Belt drives in our palletizing robot are tightened by pushing the motor's plate away from the driven pulley. Please design the fixed abutment for the M8 pushing screw.

It stands on a flat frame face, with two M8 threads 30 mm apart across the belt. The motor's plate is 12 mm thick; its underside lies 50 mm above that face, and its edge is 18 mm from the abutment. The belt's two runs pass on either side, with 80 mm free between them. While the belt is being tightened, it pulls back with up to 2 kN. The setting is made at assembly and at belt changes and must then hold under vibration. Each robot has three such drives, which makes 600 pieces a year; one design should serve all.

The screw should meet the plate's edge at mid-thickness, so its axis lies 56 mm above the frame. A plain block does this: bright S235 bar of 20 x 50 mm, sawn 66 mm long, drilled and tapped. Its faces need no milling.

The 2 kN acts 56 mm up and tries to tip the block with 112 N m. Two M8 screws run down through its full height and hold it. They stand 10 mm from the edge it would tip over, so each takes 112 / 0.010 / 2 = 5.6 kN, well within an M8.

The pushing screw's thread runs through the whole 20 mm, and 6 mm of steel stays above it. An M8 nut on the screw is locked against the block's face away from the motor's plate, so that the setting holds under vibration. The long holes sit 15 mm to either side and miss the thread by 6.5 mm. At 50 mm wide the block leaves 15 mm to each run of the belt.

The part in FreeCAD (millimetres):

```python
"""Jack block."""

import FreeCAD as App
import Part
from FreeCAD import Vector

POST = 50
MOTOR_PLATE_T = 12
JACK_BLOCK, JACK_D = (20, 50, 66), 8  # along the belt, across, high; the screw
CLEARANCE_D = 9


def make_jack_block():
    length, width, height = JACK_BLOCK
    block = Part.makeBox(length, width, height, Vector(-length / 2, -width / 2, 0))

    # Through holes for the block's screws
    holes = [Part.makeCylinder(CLEARANCE_D / 2, height + 2, Vector(0, y, -1)) for y in (-15, 15)]

    # Thread for the jack screw, at the middle of the motor plate's thickness
    holes.append(Part.makeCylinder(JACK_D / 2, length + 2,
                                   Vector(-length / 2 - 1, 0, POST + MOTOR_PLATE_T / 2), Vector(1, 0, 0)))
    return block.cut(holes)


result = make_jack_block()
Part.show(result)
```
